In a toy that breathes mist, a metal disc 16 mm across and 0.7 mm thick vibrates at about 113 kHz with water behind it. The disc must be held and sealed at its rim, while its middle stays free to move. Taking the disc's middle plane as datum, the tank's face is 1.7 mm behind and a clamp's face 1.7 mm ahead; a round wall of 19.2 mm bore surrounds the seat. A 6 mm wick touches the disc's middle, and solder pads sit 5.9 mm off the axis. The water stands at most 50 mm above the disc's lower edge. It is tap water, and the parts stay wet for days. A year's production takes 100,000.

A hard seat would damp the disc, so it is carried in a soft silicone ring that touches only its rim. A groove 0.7 mm wide holds the disc from both sides between radii of 6.8 and 8 mm, which leaves the pads and the middle free.

The ring is 19 mm across, so it drops into the 19.2 mm wall and centres the disc. Its body is 3 mm thick in a gap of 3.4 mm and does not touch the end faces. Only a bead on each side does: 0.5 mm high, over the disc's rim. Together they make 4 mm, squeezed by 0.6 mm, or 18 % of the rubber's 3.3 mm. That seals against a head of 50 mm with a light and even grip.

The ring is pressed from a weighed charge, with the mould parted at its middle plane. The inner lips stretch off the core, and later over the disc.

CAD program (build123d, mm):

```python
"""Disc gasket. A soft boot that holds the disc by its rim alone, from both sides; drawn free, about the disc's middle."""

from build123d import *

DISC_D = 16
DISC_T = 0.7
BOOT_D = 19
BOOT_LIP = 13.6
BOOT_T = 3
BOOT_BEAD = 0.5


def both(half):
    """A symmetric outline from its right half."""
    return [*half, *((-p[0], *p[1:]) for p in half[::-1] if p[0])]


r, lip, t = DISC_D / 2, BOOT_LIP / 2, BOOT_T / 2
half = [(t - 0.3, BOOT_D / 2), (t, BOOT_D / 2 - 0.3), (t, r + 0.1), (t + BOOT_BEAD, r - 0.3), (t + BOOT_BEAD, r - 0.6), (t, r - 1), (t, lip), (DISC_T / 2, lip), (DISC_T / 2, r)]
with BuildPart() as gasket:
    with BuildSketch(Plane.XZ):
        Polygon(*((radius, z) for z, radius in both(half)), align=None)
    revolve(axis=Axis.Z)

result = gasket.part
```
